A two-wheeled indoor balancing robot needs an upright that joins its right wheel drive, wheel guard and motor-driver support to the central frame, 20 a year. From the middle of the axle (x right as seen from the front, y rear, z up, mm), the frame's side is at x = 40 and the three neighbours seat at x = 45.5; M3 screws join the frame at (y, z) = (0, 122) and (±30, 25), the motor mount at (±21.2, 21.2), the guard at (±50, 35) and the driver support at (11.5, 55.5) and (11.5, 120), while two long mount screws pass into the frame at (±30, 0). Mount and guard have tapered sockets, 4 mm at the mouth, at (±22, 0) and (±43, 35) and must sit without play; four motor screw heads, 3 mm high on a 25 mm circle round the axle, reach inward from x = 45.5, and the wheel pushes up with 28 N at x = 70.5.

The job is to hold three neighbours true on one face, so the part is a flat plate. It is a PETG filament print, laid on its inner face with seats and pegs upward, which needs no tooling at 20 a year.

The 5.5 mm thickness takes a 5 mm melted-in insert whole. The three frame screws are sunk 3 mm, which brings their heads flush with the seats and leaves 2.5 mm under them.

Tapered pegs, 4 mm at the root and 2.4 mm long, wedge into the neighbours' sockets, so screw clearance doesn't set the alignment.

The wheel's push tries to pull the mount's lower edge off: 28 × 25 = 700 N·mm. The lower mount holes are therefore plain 3.4 mm clearance, and the long screws take that pull straight into the frame.

A 17 mm radius arch, open below, clears the motor's screw heads, which reach 15.3 mm from the axle. Rounded ears, 16 mm high, surround the guard's screws. A 32 × 31 mm window lies between the driver support's screws.

The model, in CadQuery:

```python
"""Right side bulkhead."""

from math import cos, radians, sin
import cadquery as cq

M3_CLEAR = 3.4
M3_SINK = 6.2
M3_INSERT = 4
PEG_D, PEG_TIP_D, PEG_LENGTH, MOUNT_PEG_Y, FENDER_PEG_Y = 4, 3.2, 2.4, 22, 43
HALF_WIDTH = 40
SLAB_FRONT = -24.5
TAB_Z = 122
SIDE_THICK, SIDE_TOP, SIDE_BACK, SIDE_LEG, SIDE_SINK, ARCH_R = 5.5, 127.5, 38.5, 37, 3, 17
SIDE_X = HALF_WIDTH + SIDE_THICK
EAR_Y, EAR_Z, EAR_R = 50, 35, 8
SIDE_SCREWS = [(0, TAB_Z), (-30, 25), (30, 25)]
SIDE_WINDOW, SIDE_WINDOW_Z = (32, 31), 82
MOUNT_PITCH_R = 30
DRIVER_CENTRE = (74.5, 11.5, 97.5)
BRACKET_SCREW_Z = (120, 55.5)
SIDES = (1, -1)


def side(x):
    """A workplane across the axle that looks to the right; its axes are y and z."""
    return cq.Workplane("YZ", origin=(x, 0, 0))


def polar(radius, angles):
    return [(radius * cos(radians(a)), radius * sin(radians(a))) for a in angles]


def round_corners(plate, points, radius):
    """Fillet the plate's corner edge at each (y, z) point."""
    middle = HALF_WIDTH + SIDE_THICK / 2
    corners = [plate.edges(cq.selectors.NearestToPointSelector((middle, y, z))).val() for y, z in points]
    return plate.newObject(corners).fillet(radius)


MOUNT_LOW, MOUNT_HIGH = polar(MOUNT_PITCH_R, (0, 180)), polar(MOUNT_PITCH_R, (45, 135))
EAR_HOLES = [(s * EAR_Y, EAR_Z) for s in SIDES]
BRACKET_HOLES = [(DRIVER_CENTRE[1], z) for z in BRACKET_SCREW_Z]
MOUNT_PEGS = [(s * MOUNT_PEG_Y, 0) for s in SIDES]
FENDER_PEGS = [(s * FENDER_PEG_Y, EAR_Z) for s in SIDES]
SIDE_INSERTS = EAR_HOLES + MOUNT_HIGH + BRACKET_HOLES

ear_top, ear_bottom = EAR_Z + EAR_R, EAR_Z - EAR_R
half = [(EAR_Y + EAR_R, ear_top), (EAR_Y + EAR_R, ear_bottom), (SIDE_LEG, ear_bottom), (SIDE_LEG, -8), (21, -8), (ARCH_R - 0.5, 4)]
upper = [(SLAB_FRONT, ear_top), (SLAB_FRONT, 114), (-9, SIDE_TOP), (29, SIDE_TOP), (SIDE_BACK, 99), (SIDE_BACK, ear_top)]

bulkhead = (
    side(HALF_WIDTH)
    .polyline([(-y, z) for y, z in half[::-1]] + upper + half)
    .close()
    .extrude(SIDE_THICK)
)
bulkhead = bulkhead.cut(side(HALF_WIDTH).circle(ARCH_R).extrude(SIDE_THICK))
bulkhead = round_corners(bulkhead, [(s * y, z) for y, z in half[:2] for s in SIDES], EAR_R - 0.1)
bulkhead = round_corners(bulkhead, [(s * y, z) for y, z in half[3:5] for s in SIDES], 7)
bulkhead = round_corners(bulkhead, [(s * SIDE_LEG, ear_bottom) for s in SIDES], 4)
bulkhead = round_corners(bulkhead, upper, 6)

window = (
    side(HALF_WIDTH)
    .center(DRIVER_CENTRE[1], SIDE_WINDOW_Z)
    .rect(*SIDE_WINDOW)
    .extrude(SIDE_THICK)
    .edges("|X")
    .fillet(4)
)
bulkhead = bulkhead.cut(window)

peg = cq.Solid.makeCone(PEG_D / 2, PEG_TIP_D / 2, PEG_LENGTH)
pegs = side(SIDE_X).pushPoints(MOUNT_PEGS + FENDER_PEGS).eachpoint(lambda loc: peg.moved(loc), True)
bulkhead = bulkhead.union(pegs)

result = (
    bulkhead.copyWorkplane(side(SIDE_X))
    .pushPoints(SIDE_INSERTS)
    .hole(M3_INSERT)
    .pushPoints(MOUNT_LOW)
    .hole(M3_CLEAR)
    .pushPoints(SIDE_SCREWS)
    .cboreHole(M3_CLEAR, M3_SINK, SIDE_SINK)
)
```
